A shunter's battery tray has a fixed back and fixed ends, but its outer side must come off so that cells can be changed. This part is that side. Positions are from the tray's middle, heights from the top of its floor.

- Cells: a block 953 mm long and 470 high, its outer face 262 mm from the middle.
- Each tray end has a rib, whose outer face is 267.5 mm from the middle. It has M8 threads 501.5 mm along, at heights of 84, 254 and 414 mm.
- The deck has M8 threads under the tray's floor, 304.5 mm out from the middle, at 0 and 400 mm to each side along the tray.
- Load: in a 3 g jolt the cells press on one end of the tray, which pulls on this part with about 5 kN.
- One fitter lifts it away: 20 kg at most.
- Acid mist is possible.
- 24 a year.

Weight and pull set the design. A plain angle of 6 mm S235, 1,031 mm long and 440 high with a 55 mm foot, would weigh 23.5 kg. Two windows of 370 x 240 mm take out 8.2 kg, and the remaining 15.3 kg can be lifted by one person.

Above and below the windows 200 mm of height remain. The 5 kN pull gives 5,000 / (200 x 6) = 4 MPa there, so the windows cost nothing that matters. Their corners have a radius of 40 mm.

The upright face lies on the ribs, 5.5 mm clear of the cells, and runs 39 mm past them at each end to reach the threads. Three bolts go in at each end. The foot points away from the cells, where a spanner can get at its three bolts.

It is laser-cut with 9 mm holes, bent once and painted.

The model, in FreeCAD:

```python
"""Tray bar."""

import FreeCAD as App
import Part
from FreeCAD import Vector

CLEAR = {3: 3.4, 4: 4.5, 5: 5.5, 6: 6.6, 8: 9, 10: 11, 12: 13.5, 16: 17.5, 20: 22, 24: 26}  # ISO 273 clearance holes
SKIN = 2.5  # only the default thickness in bent(); this part is 6 thick
SILL_T = 6
CELL = (158, 174, 470)
CELL_GRID = (6, 3)
TRAY_T = SILL_T
TRAY_LIP = 55
LIP_BOLT = 37
TRAY_BAR_H, TRAY_BAR_X, TRAY_BAR_EAR = 440, (-400, 0, 400), 38  # the outer side, which ties the ends; with it and the bars that hold the cells down unbolted, the cells slide out sideways
TRAY_WINDOW, TRAY_WINDOW_X, RIB_BOLT_X, RIB_BOLT_Z = (370, 240), 230, 24, (90, 260, 420)  # its two windows, and its bolts into the ends' ribs
TRAY_L, TRAY_W = CELL_GRID[0] * (CELL[0] + 1) + 1, CELL_GRID[1] * (CELL[1] + 1) + 10


def bent(corners, t=SKIN, radius=None):
    """Section of a bent sheet from the corners of its outer face; the inside radius is one thickness, unless given."""
    start, corner, end = corners
    u = (start - corner).normalize()
    v = (end - corner).normalize()
    diagonal = (u + v).normalize()
    inside = radius or t
    outside = inside + t
    centre = corner + (u + v) * outside

    outer_start, outer_end = centre - v * outside, centre - u * outside
    inner_start, inner_end = centre - v * inside, centre - u * inside
    return Part.Face(Part.Wire([
        Part.LineSegment(start, outer_start).toShape(),
        Part.Arc(outer_start, centre - diagonal * outside, outer_end).toShape(),
        Part.LineSegment(outer_end, end).toShape(),
        Part.LineSegment(end, end + u * t).toShape(),
        Part.LineSegment(end + u * t, inner_end).toShape(),
        Part.Arc(inner_end, centre - diagonal * inside, inner_start).toShape(),
        Part.LineSegment(inner_start, start + v * t).toShape(),
        Part.LineSegment(start + v * t, start).toShape(),
    ]))


TRAY_BAR_BOLTS = [(x, -TRAY_W / 2 - LIP_BOLT) for x in TRAY_BAR_X]
RIB_BOLTS = [(way * (TRAY_L / 2 + RIB_BOLT_X), z - TRAY_T) for way in (-1, 1) for z in RIB_BOLT_Z]

face = -TRAY_W / 2
half = TRAY_L / 2 + TRAY_BAR_EAR
section = bent([Vector(-half, face, TRAY_BAR_H), Vector(-half, face, 0), Vector(-half, face - TRAY_LIP, 0)], TRAY_T)
piece = section.extrude(Vector(2 * half, 0, 0))

cuts = [Part.makeCylinder(CLEAR[8] / 2, TRAY_T + 1, Vector(x, y, 0)) for x, y in TRAY_BAR_BOLTS]

width, height = TRAY_WINDOW
for x in (-TRAY_WINDOW_X, TRAY_WINDOW_X):
    window = Part.makeBox(width, TRAY_T, height, Vector(x - width / 2, face - TRAY_T, TRAY_BAR_H / 2 - height / 2))
    cuts.append(window.makeFillet(40, [e for e in window.Edges if abs(e.Length - TRAY_T) < 1e-6]))

for x, z in RIB_BOLTS:
    cuts.append(Part.makeCylinder(CLEAR[8] / 2, TRAY_T, Vector(x, face, z), Vector(0, -1, 0)))

result = piece.cut(cuts).removeSplitter()
Part.show(result)
```
